- Closes the right flank of a flying car prototype's cabin, below the door opening and back to the front of the main wheel.
- Datum: craft's centreline, midway between front and rear rotors; x left, y aft, z up. The lowest skin line is z 245.
- The outer face follows the craft's lines: about x -330 at y -700, z 500, swelling to x -640 at y 270, z 435.
- Front neighbour: its edge is already set in by 2.66 and reaches 18 behind this panel from y -700.
- Rear neighbour: a plain 2.5 mm skin that starts at y 270. The outside must run flush across both joints.
- Door opening's lower edge (y, z): -725, 675; -520, 500; -295, 500; -125, 715; 20, 838; 305, 968.
- Belly opening: out to x -135 as far as y -60, then widening to x -525 at y 190 for the wheel.
- Indoor use; the craft flies, and is pushed by hand on the ground. The panel carries no frame load.
- One a year.

The flank swells by about 310 mm towards the wheel and also curves under the belly. Flat sheet cannot be folded to that, so I vacuum form the panel in ABS over a plug, which suits a single piece. The sheet thins as it stretches, so it starts at 4 mm: allowing for 1.6 times its area over the plug, 4 / 1.6 leaves the 2.5 mm wall. The wall along both joints must be measured on the first forming: at the front any other thickness leaves a step, at the rear any difference between the lap and the skin beside it.

The front edge stays plain and covers the neighbour's set-in lap. The rear edge does the opposite. It is set in by 2.66 mm, one skin of 2.5 plus a 0.16 glue line, and runs 18 mm behind the next panel. Both joints are then flush outside and have a bonding face without a separate strip.

The door and belly edges are routed after forming. The panel's whole top edge is the door's lower edge, so nothing of it remains above the opening. The belly cut takes away the underside near the centreline and opens out ahead of the wheel.

The part in build123d (millimetres):

```python
"""Right sill panel."""

import math
from bisect import bisect
from functools import cache
from itertools import accumulate
from build123d import *

ROTOR_X, ROTOR_Y = 1050, 1130
RING_Z, RING_H = 1385, 136
SHOULDER_WALL = 1.2
RING_BOTTOM = RING_Z - RING_H / 2
BOND = 0.16  # glue line
SKIN = 2.5
KEEL_LINE, WAIST = 245, RING_BOTTOM - SHOULDER_WALL - 2 * BOND
STATIONS = (-2100, -1750, -1400, -1000, -550, -100, 300, 700, 1100, 1800)
LEVELS = (300, 500, 750, 980, 1150, 1320)
HALF_BREADTHS = (  # one row a station, one column a level
    (175, 225, 315, 380, 425, 470),
    (175, 255, 326, 378, 438, 515),
    (230, 282, 330, 396, 485, 570),
    (285, 310, 342, 440, 560, 715),
    (298, 338, 374, 440, 600, 860),
    (285, 322, 355, 430, 578, 815),
    (270, 308, 342, 416, 570, 797),
    (247, 277, 304, 362, 518, 713),
    (212, 231, 257, 298, 401, 500),
    (175, 172, 172, 185, 255, 361))
PROFILE_LEVELS = (300, 380, 460, 560, 700, 850, 1050, 1200, 1320)
NOSE_PROFILE = (-2110, -2126, -2132, -2116, -2055, -1964, -1822, -1668, -1490)
TAIL_PROFILE = (1060, 1119, 1169, 1232, 1348, 1485, 1666, 1789, 1883)
NOSE_ROUND, TAIL_ROUND, BILGE_ROUND = (360, 2.25), (420, 2.1), (150, 2.55)  # length, fullness
CENTRE_DRAFT = 55  # the halves meet at a slight ridge
CHIN_RISE, CHIN_FROM, STERN_RISE, STERN_TO = 136, -1440, 203, 950
POD_X, POD_Y, POD_Z, POD_SLOPE = 655, 410, 425, -0.12
POD_AHEAD, POD_AFT, POD_UP, POD_DOWN, POD_BLEND = 780, 680, 570, 470, 260
SCOOP_TOP, SCOOP_TAPER, SCOOP_BLEND = 648, 0.1, 26
FACET = ((-1765, 915), (-2000, 680), (-1995, 560), (-1790, 585))  # lamp recess beside the nose
FACET_DEPTH, FACET_EDGE = 26, 26
SEAMS = (-1330, -700, 270, 940)  # each side is formed in six panels
LAP, JOGGLE = 18, SKIN + BOND  # a panel's edge is joggled in, and laps so far behind the next one
UNDER_LAP, OVER_LAP = (-32, -22, -14, -5, 0, 8, 18, 30, 50), (-36, -18, -5, 0, 8, 18, 30, 50)  # the two panels' stations, from the seam
PANELS = {  # from and to along y (None: the nose or the tail), lowest and highest level
    "nose": (None, SEAMS[0], KEEL_LINE, WAIST), "pillar": (*SEAMS[:2], KEEL_LINE, WAIST), "sill": (*SEAMS[1:3], KEEL_LINE, 980),
    "cant": (*SEAMS[1:3], 880, WAIST), "quarter": (*SEAMS[2:], KEEL_LINE, WAIST), "tail": (SEAMS[3], None, KEEL_LINE, WAIST)}
DOOR = ((150, 1288, 30), (-200, 1288, 250), (-420, 1150, 600), (-765, 850, 170), (-725, 675, 200), (-520, 500, 15), (-295, 500, 70),
        (-125, 715, 400), (20, 838, 500), (305, 968, 25), (298, 1085, 250))
FRONT_WINDOW = ((-1590, 898, 55), (-1350, 898, 500), (-1020, 755, 800), (-830, 610, 300), (-750, 500, 14), (-1365, 500, 50), (-1490, 612, 200), (-1598, 660, 40))
NOSE_VENT = ((-1915, 437, 12), (-1720, 503, 200), (-1620, 478, 70), (-1545, 352, 25), (-1710, 366, 300))
TAIL_VENT = ((1350, 897, 14), (905, 890, 110), (815, 790, 70), (985, 625, 40), (1170, 735, 500))
WINDSCREEN = ((0, -1832), (110, -1815, 130), (232, -1690, 150), (150, -1490, 400), (112, -1290, 14), (0, -1290))
BELLY = ((0, -2042), (80, -2042, 30), (80, -1600, 900), (135, -1200, 900), (135, -60, 120), (400, 110, 150), (525, 190, 90), (525, 640, 110), (250, 900, 300), (150, 1000, 60), (0, 1000))
BELLY_TOP, WINDSCREEN_FOOT = 620, 950
FIN_ROOT, FIN_RAKE, FIN_DROOP, FIN_SHEET = (365, 590, 945), 18, 15, 2
FIN_TENONS = (150, 450)
TENON = (50, 18)
CHIN_SHEET = 2.5
CHIN_CENTRE = (-1800, 560)
CHIN_SCREW_X, CHIN_SCREW_ANGLES, CHIN_PAD, CHIN_NUT = 90, (-6, 19, 39, 50), 0.8, (6, 10)
UP = (0, 0, 1)
AFT = (0, 1, 0)
LEFT = (1, 0, 0)


def outline(corners):
    """A flat face from corners (u, v) or (u, v, radius)."""
    points, bends = [Vector(*c[:2]) for c in corners], []
    for k, corner in enumerate(corners):
        at = points[k]
        back, ahead = (points[k - 1] - at).normalized(), (points[(k + 1) % len(points)] - at).normalized()
        half, radius = math.acos(max(back.dot(ahead), -1)) / 2, sum(corner[2:])
        middle = at + (back + ahead).normalized() * (radius / math.sin(half) - radius) if radius else at
        bends.append((at + back * (radius / math.tan(half)), middle, at + ahead * (radius / math.tan(half))))
    edges = []
    for arc, following in zip(bends, bends[1:] + bends[:1]):
        edges += [Edge.make_three_point_arc(*arc)] if arc[0] != arc[2] else []
        edges += [Edge.make_line(arc[2], following[0])] if arc[2] != following[0] else []
    return facing_up(edges)


def both_sides(half):
    """The whole of an outline that is symmetric about x = 0, from its left half."""
    return [*(c for c in half if c[0] or len(c) > 2), *((-c[0], *c[1:]) for c in reversed(half) if c[0])]


def slab(x0, x1, y0, y1, z0, z1):
    return Solid.make_box(x1 - x0, y1 - y0, z1 - z0, Plane((x0, y0, z0)))


def prism(face, plane, depth):
    return Solid.extrude(plane * face, plane.z_dir * depth)


def rod(d, start, end):
    way = Vector(end) - Vector(start)
    return Solid.make_cylinder(d / 2, way.length, Plane(start, z_dir=way))


def seat(at, outward):
    """The place of a screw head on a face."""
    return Location(Plane(at, z_dir=outward))


def hole(place, d, depth):
    """A hole sunk from a screw's seat."""
    add(rod(d, (0, 0, 0), (0, 0, -depth)).moved(place), mode=Mode.SUBTRACT)


def facing_up(edges):
    face = Face(Wire(edges))
    return face if face.normal_at().Z > 0 else -face


def faired(knots, values, t):
    """The value at t on a fair curve through a row of offsets."""
    i = min(max(bisect(knots, t) - 1, 0), len(knots) - 2)
    slope = lambda k: (values[b := min(k + 1, len(knots) - 1)] - values[a := max(k - 1, 0)]) / (knots[b] - knots[a])
    step = knots[i + 1] - knots[i]
    s = (t - knots[i]) / step
    return (1 + 2 * s) * (1 - s) ** 2 * values[i] + s * s * (3 - 2 * s) * values[i + 1] + step * s * (1 - s) * ((1 - s) * slope(i) - s * slope(i + 1))


def blend(a, b, width):
    """The smaller of two sizes, with a fillet where they cross."""
    return min(a, b) - width * max(1 - abs(a - b) / width, 0) ** 3 / 6


def root_of(error, low, high):
    """Where a size that grows or falls steadily between two limits is met."""
    sign = error(high) > 0
    for _ in range(24):
        middle = (low + high) / 2
        low, high = (low, middle) if (error(middle) > 0) == sign else (middle, high)
    return middle


def rounding(inset, length, fullness):
    return (1 - (1 - min(max(inset / length, 0), 1)) ** fullness) ** (1 / fullness)


def insets(corners, u, v):
    """How far a point lies inside each edge of a convex outline."""
    return [((b[0] - a[0]) * (v - a[1]) - (b[1] - a[1]) * (u - a[0])) / math.dist(a, b) for a, b in zip(corners, corners[1:] + corners[:1])]


@cache
def waterline(level):
    return faired(PROFILE_LEVELS, NOSE_PROFILE, level), faired(PROFILE_LEVELS, TAIL_PROFILE, level), [faired(LEVELS, row, level) for row in HALF_BREADTHS]


def side_point(y, level, scooped=True):
    """The left side's outer face: cabin, wheel pod, rounded ends and bilge, the scoops under the rings and the lamp recess."""
    nose, tail, breadths = waterline(level)
    along, up = y - POD_Y, level - POD_Z - POD_SLOPE * (y - POD_Y)
    pod = POD_X * (1 - abs(along / (POD_AFT if along > 0 else POD_AHEAD)) ** 2.3 - abs(up / (POD_UP if up > 0 else POD_DOWN)) ** 2.6)
    x = -blend(-faired(STATIONS, breadths, y), -pod, POD_BLEND)
    x = (x + CENTRE_DRAFT) * rounding(y - nose, *NOSE_ROUND) * rounding(tail - y, *TAIL_ROUND) * rounding(level - KEEL_LINE, *BILGE_ROUND) - CENTRE_DRAFT
    rise = CHIN_RISE * (min(y - CHIN_FROM, 0) / (STATIONS[0] - CHIN_FROM)) ** 2 + STERN_RISE * (max(y, 0) / STERN_TO) ** 2
    z = level + rise * (max(WAIST - level, 0) / (WAIST - KEEL_LINE)) ** 3
    if scooped:
        scoop = SCOOP_TOP - SCOOP_TAPER * (WAIST - z)
        x = blend(x, ROTOR_X - math.sqrt(max(scoop ** 2 - (abs(y) - ROTOR_Y) ** 2, 0)), SCOOP_BLEND)
    *steps, ramp = insets(FACET, y, z)
    if min(*steps, ramp) > 0:
        x -= FACET_DEPTH * min(ramp / 200, 1) * math.prod(math.sin(min(d / FACET_EDGE, 1) * math.pi / 2) ** 2 for d in steps)
    return x, y, z


def spaced(points, count):
    """Points at even steps along a traced line."""
    run = [0, *accumulate(map(math.dist, points, points[1:]))]
    spots = [(min(bisect(run, s := run[-1] * k / (count - 1)), len(run) - 1), s) for k in range(count)]
    return [Vector(*(a + (b - a) * (s - run[i - 1]) / (run[i] - run[i - 1]) for a, b in zip(points[i - 1], points[i]))) for i, s in spots]


def traced(level, start, end, scooped=True, steps=240):
    """A waterline between two stations; None stands for the nose or the tail."""
    if start is not None and end is not None:
        return [side_point(start + (end - start) * k / steps, level, scooped) for k in range(steps + 1)]
    tip, to = (waterline(level)[0], end) if start is None else (waterline(level)[1], start)
    return [side_point(tip + (to - tip) * (k / steps) ** 2, level, scooped) for k in range(steps + 1)]


def joggled(net, outward, share):
    """The same net, with each point set in by its share of the joggle."""
    return [[p + (q - p) * share(p) for p, q in zip(*rows)] for rows in zip(net, inward(net, JOGGLE, outward))]


def side_row(level, start, end):
    """One waterline of a panel, from its front seam or from the nose, or else from the tail; two panels share their stations at a seam."""
    front, back = ([Vector(side_point(seam + step, level)) for step in steps if seam] for seam, steps in ((start, OVER_LAP), (end, UNDER_LAP)))
    between = spaced(traced(level, start and front.pop().Y, end and back.pop(0).Y), 47 - len(front) - len(back))
    return [*front, *between, *back] if end else [*between, *front[::-1]]


@cache
def side_net(panel):
    """The control net of a side panel, with a margin for trimming."""
    start, end, low, high = PANELS[panel]
    levels = [KEEL_LINE + 4 + (WAIST + 6 - KEEL_LINE) * (s := k / 55) ** 2 / (s + 0.12) * 1.12 for k in range(56)]
    net = [side_row(level, start, end) for level in levels if low - 55 < level < high + 45]
    return joggled(net, LEFT, lambda p: p.Y > end + UNDER_LAP[2] + 1) if end else net


def inward(net, depth, outward):
    """The same net, set in by a wall."""
    rows, columns = len(net) - 1, len(net[0]) - 1
    normals = [[(net[min(i + 1, rows)][j] - net[max(i - 1, 0)][j]).cross(net[i][min(j + 1, columns)] - net[i][max(j - 1, 0)]).normalized()
                for j in range(columns + 1)] for i in range(rows + 1)]
    depth *= math.copysign(1, normals[rows // 2][columns // 2].dot(Vector(outward)))
    return [[p - n * depth for p, n in zip(*row)] for row in zip(net, normals)]


def strake(row, spans=4):
    """A fair curve along a row of the net, in short lengths."""
    end = lambda a, b, c: [(a + b * 4 + c) / 6, (b * 2 + c) / 3]
    lengths = [row[k:k + spans + 3] for k in range(0, len(row) - 3, spans)]
    return [Edge.make_bspline([*end(*p[:3]), *p[2:-2], *end(*p[:-4:-1])[::-1]], [0, 0, 0, *range(spans + 1), *[spans] * 3], 3) for p in lengths]


def sheet_on(net, outward, wall=SKIN):
    """A skin of even wall, lofted through one thin closed section for each row of its net."""
    rows = [(strake(a), strake(b)) for a, b in zip(net, inward(net, wall, outward))]
    sections = [Wire([*a, Edge.make_line(a[-1] @ 1, b[-1] @ 1), *b[::-1], Edge.make_line(b[0] @ 0, a[0] @ 0)]) for a, b in rows]
    caps = [Face.make_surface_from_curves(*pair) for k in (0, -1) for pair in zip(*rows[k])]
    return Solid(Shell([*Shell.make_loft(sections).faces(), *caps]))


@cache
def side_sheet(panel):
    return sheet_on(side_net(panel), LEFT)


def crossings(sheet, start, way):
    """How far from a point a line passes through the faces of a skin, the nearest first."""
    return sorted((point - Vector(start)).dot(Vector(way)) for point, _ in sheet.find_intersection_points(Axis(start, way)))


def stern_skin(start, way):
    """How far from a point inside the stern a line leaves the skin."""
    panels = ("quarter", "tail")[start.Y > SEAMS[3] + 60:1 + (start.Y > SEAMS[3] - 60)]
    return max(span for panel in panels for span in crossings(side_sheet(panel), start, way) if span < 250)


def side_openings(panel):
    """What is trimmed from a left panel, seen from the side."""
    door, window, vent = ("door", DOOR), ("front window", FRONT_WINDOW), ("tail vent", TAIL_VENT)
    found = {"nose": (window, ("nose vent", NOSE_VENT)), "pillar": (window, door), "sill": (door,), "cant": (door,),
             "quarter": (door, vent, ("fin slot", fin_slots()[0])), "tail": (vent, ("fin slot", fin_slots()[1]))}[panel]
    return {name: Plane.YZ.offset(-10) * outline(corners) for name, corners in found}


@cache
def side_panel(panel, left=True):
    if not left:
        return mirror(side_panel(panel), Plane.YZ)
    start, end, low, high = PANELS[panel]
    cuts = [Solid.extrude(face, Vector(LEFT) * ROTOR_X) for face in side_openings(panel).values()]
    cuts += [prism(outline(both_sides(BELLY)), Plane.XY, BELLY_TOP)] * (low < BELLY_TOP)
    cuts += [prism(outline(both_sides(WINDSCREEN)), Plane.XY.offset(WINDSCREEN_FOOT), 600)] * (start is None)
    with BuildPart() as part:
        add(side_sheet(panel))
        add(slab(BOND / 2, ROTOR_X, (start or -2400) + BOND / 2, (end or 2400) + LAP, low, high), mode=Mode.INTERSECT)
        for cut in cuts:
            add(cut, mode=Mode.SUBTRACT)
        for place in chin_seats()[::2] * (start is None):
            hole(place, CHIN_NUT[0], 12)
    return part.solids().sort_by(SortBy.VOLUME)[-1]


def chin_point(x, angle):
    """The underside of the nose, fanned out from a point inside it."""
    spot = lambda reach: side_point(CHIN_CENTRE[0] - reach * math.sin(math.radians(angle)), CHIN_CENTRE[1] - reach * math.cos(math.radians(angle)))
    return Vector(x, *spot(root_of(lambda reach: spot(reach)[0] - abs(x) + 7 * math.exp(-(x / 14) ** 2), 100, 480))[1:])


@cache
def chin_seats():
    normal = lambda x, a: (chin_point(x, a + 0.5) - chin_point(x, a - 0.5)).cross(chin_point(x - 1, a) - chin_point(x + 1, a)).normalized()
    spots = [(chin_point(x, a), normal(x, a)) for a in CHIN_SCREW_ANGLES for x in (CHIN_SCREW_X, -CHIN_SCREW_X)]
    return [seat(p + n * (BOND + CHIN_SHEET + CHIN_PAD), n) for p, n in spots]


def fin_plane():
    """The middle of the left fin: x along its chord, y along its span."""
    chord = Vector(AFT).rotate(Axis.X, FIN_RAKE)
    span = Vector(LEFT).rotate(Axis((0, 0, 0), chord), FIN_DROOP)
    return Plane(FIN_ROOT, chord, chord.cross(span))


def fin_root(along):
    """Where the fin's root edge lies on the skin."""
    plane = fin_plane()
    starts = [plane.from_local_coords((along, 0, side * FIN_SHEET / 2)) for side in (-1, 1)]
    return Vector(along, max(stern_skin(start, plane.y_dir) for start in starts) + 0.7 * BOND)


@cache
def fin_slots():
    half, plane = TENON[0] / 2 + 6, fin_plane()
    ends = [[plane.from_local_coords(fin_root(at + side * half) - Vector(0, SKIN / 2)) for side in (-1, 1)] for at in FIN_TENONS]
    across = Vector(UP).rotate(Axis.X, FIN_RAKE) * 4.5
    return [[(p.Y, p.Z, 4) for p in (a - across, b - across, b + across, a + across)] for a, b in ends]


result = side_panel('sill', left=False)
```
